A ring descends over an open carton, and this part pushes one long flap outward so that cans can pass. Sizes are from the carton's centreline and rim, with the ring down.

- The carton wall's outer face is at 164 mm and its inner face at 160. The flap is 164 mm long and starts upright.
- The ring's side tube is 560 mm long. Its outer face is at 250 mm and its underside 100 mm above the rim.
- Cans of 153 mm diameter come down close inside. Their centres are at 76.5 mm, and at 0 and ±153 mm along the carton. They must not be touched.
- The flap must slide outward past the tube without catching.
- Leave 50 mm at each end of the tube for neighbouring guides.
- Flap force is about 20 N; cans may be damp.
- 80 a year.

To catch an upright flap, the guide must start inside the wall, just where the cans come down. Only the gaps between round cans offer room there. So the lower edge stops at 157 mm, just over 3 mm clear of the cans, and two tapered fingers at ±76.5 mm reach in to 137 mm. Their tips dip 18 mm below the rim.

From the fingers the sheet rises in one slope of about 46 degrees to the tube's outer lower edge. A flap slides up it and meets no step. A 20 mm flange then turns up the tube's outer face for welding.

For 20 N, 2 mm of 304 is enough. The guide is 444 mm wide, laser cut and folded once with a 2 mm inside radius. It is passivated after welding.

CAD program (CadQuery, mm):

```python
"""Side flap guide.

x runs along the tube from its middle, y inward from the tube's outer face, and z up from the tube's underside.
The origin is thus 250 from the carton's centreline and 100 above its rim, with the ring down.
"""

import math
import cadquery as cq

CAN_D = 153
HOLDER = (500, 560)
FLAP_T, FLAP_TOP, FLAP_DROP, FLAP_MOUTH, FLAP_WIDE = 2, 20, 118, (157, 235), (444, 290)  # at the sides and at the ends
FINGER_TIP, FINGER_W, FINGERS = (137, 217), 90, ((-CAN_D / 2, CAN_D / 2), (0,))  # they stand between the cans, over 20 inside the flaps
X = cq.Vector(1, 0, 0)

k = 0

knee, tip, half = cq.Vector(0, -FLAP_T / 2, 0), cq.Vector(0, HOLDER[k] / 2 - FINGER_TIP[k], -FLAP_DROP), FLAP_WIDE[k] / 2
down = (tip - knee).normalized()
normal = down.cross(X)
finger = (FLAP_MOUTH[k] - FINGER_TIP[k]) / down.y
edge = [p for x in FINGERS[k] for p in ((x - FINGER_W / 2, finger), (x - 3, 0), (x + 3, 0), (x + FINGER_W / 2, finger))]

# Sheet folded along a line through the middle of its thickness, with inside radius FLAP_T
miter = FLAP_T / 2 * math.tan(math.atan2(down.y, -down.z) / 2)
side = cq.Vector(0, -down.z, down.y) * (FLAP_T / 2)
inner, outer = tip + side, tip - side
sheet = (
    cq.Workplane("YZ")
    .polyline([
        (0, FLAP_TOP),
        (0, miter),
        (inner.y, inner.z),
        (outer.y, outer.z),
        (-FLAP_T, -miter),
        (-FLAP_T, FLAP_TOP),
    ])
    .close()
    .extrude(half, both=True)
    .edges(cq.selectors.NearestToPointSelector((0, 0, miter)))
    .fillet(FLAP_T)
    .edges(cq.selectors.NearestToPointSelector((0, -FLAP_T, -miter)))
    .fillet(2 * FLAP_T)
)

gaps = (
    cq.Workplane(cq.Plane(origin=tip, xDir=X, normal=normal))
    .polyline([(-half, finger), *edge, (half, finger), (half, -5), (-half, -5)])
    .close()
    .extrude(FLAP_T, both=True)
)

result = sheet.cut(gaps)
```
